Each robot forearm has two flat open sides, one with a belt drive and one with wiring, and both need closing. Please design one cover that fits either side; 400 are needed a year.

The seat is a flat face, outlined by arcs of 46.6 mm radius round the wrist axis (x = 0) and 55.6 mm round x = 172, joined by straight lines. M3 threads, 7.25 mm deep, lie in it at (24, ±41), (100, ±45) and (182, ±48) mm.

Under the cover, pulleys up to 28 mm across stand 25 mm above the seat at x = 0 and x = 127.5, with a belt between them. The motor's plate, 6 mm thick, lies on the seat between x = 98 and x = 157 and reaches 38 mm to each side of the long axis. On the other side, wires loop up to 19 mm high. The forearm rolls close past the upper arm, so nothing may stand more than 32 mm above the seat, and corners there are the first to touch.

Load: knocks by hand. Indoors. Moulds open in one straight pull.

The six threads are symmetrical about the long axis, so a cover that is symmetrical too can be turned over to fit the other side. One mould then serves all 400 a year. I mould it in ABS, which takes knocks and paint.

- It stands 29 mm above the seat with a 3 mm wall. That leaves 26 mm inside, 1 mm over the pulleys.
- The outer edge has a 25 mm radius. A square edge would bring a corner toward the upper arm when the forearm rolls.
- The sides lean 1.5°, so the shell leaves the mould in one pull.
- Six posts, 10.7 mm across at the seat, carry the screws down to it. The heads sit 4 mm above the seat at the bottom of deep 6.5 mm holes, so short M3 x 10 screws do and the posts are only squeezed over 4 mm.

The part in FreeCAD (millimetres):

```python
"""Forearm cover. x runs along the forearm from the wrist axis, and z across it; the seat lies at y = -53, and the cover stands from it toward -y."""

import math
import FreeCAD as App
import Part
from FreeCAD import Vector

CLEAR = {3: 3.4, 4: 4.5, 5: 5.5, 6: 6.6, 8: 9, 10: 11}
SUNK = {3: 6.5, 4: 8, 5: 9.5}


def polar(radius, angle):
    return radius * math.cos(math.radians(angle)), radius * math.sin(math.radians(angle))


DRAFT = 1.5
MOULD_DRAFT = 0.75
COVER_WALL = 3
NOSE_R = 48
TAIL_R = 57
TAIL_X = 172
FOREARM_FACE = 53
FOREARM_HALF = 82
FOREARM_EDGE = 25
FOREARM_COVER_SPOTS = [(x, side * z) for x, z in ((24, 41), (100, 45), (182, 48)) for side in (-1, 1)]


def rounds(d, start, end, spots, taper=0.0):
    """Round prisms along y from start to end; taper narrows them on the way."""
    length = abs(end - start)
    way = Vector(0, math.copysign(1, end - start), 0)
    end_r = d / 2 - length * math.tan(math.radians(taper))
    return [Part.makeCone(d / 2, end_r, length, Vector(x, start, z), way) for x, z in spots]


def cleared(shape, m, grip, level, spots, sunk, draft):
    """Clearance holes through the grip of these screws, and counterbores over it."""
    seat = level - grip
    shape = shape.cut(rounds(CLEAR[m], level, seat, spots, -draft))
    return shape.cut(rounds(SUNK[m], seat, seat - sunk, spots, -draft))


def hull(first, second, span, y):
    """Lines and arcs round two circles of these radii, at the origin and span along x."""
    lean = math.degrees(math.asin((second - first) / span))
    (ax, az), (bx, bz) = polar(first, 90 + lean), polar(second, 90 + lean)
    a1, a2 = Vector(ax, y, az), Vector(ax, y, -az)
    b1, b2 = Vector(span + bx, y, bz), Vector(span + bx, y, -bz)
    return Part.Wire([
        Part.Arc(a1, Vector(-first, y, 0), a2).toShape(),
        Part.LineSegment(a2, b2).toShape(),
        Part.Arc(b2, Vector(span + second, y, 0), b1).toShape(),
        Part.LineSegment(b1, a1).toShape(),
    ])


def forearm_body(wall=0.0):
    """The -y half of the forearm with its cover, wall under the outer skin."""
    top = wall - FOREARM_HALF
    inset = -top * math.tan(math.radians(DRAFT))
    nose, tail = NOSE_R - wall, TAIL_R - wall
    body = Part.makeLoft([hull(nose, tail, TAIL_X, 0),
                          hull(nose - inset, tail - inset, TAIL_X, top)], True, True)
    edges = [e for e in body.Edges if abs(e.CenterOfMass.y - top) < 0.01]
    return body.makeFillet(FOREARM_EDGE - wall, edges)


room = forearm_body(COVER_WALL)
room = room.cut(rounds(11.5, -FOREARM_HALF, 1 - FOREARM_FACE, FOREARM_COVER_SPOTS, MOULD_DRAFT))

part = forearm_body()
part = part.common(Part.makeBox(400, 100 - FOREARM_FACE, 200, Vector(-100, -100, -100)))
part = part.cut(room)
part = cleared(part, 3, 4, -FOREARM_FACE, FOREARM_COVER_SPOTS, sunk=30, draft=MOULD_DRAFT)

result = part
Part.show(result)
```
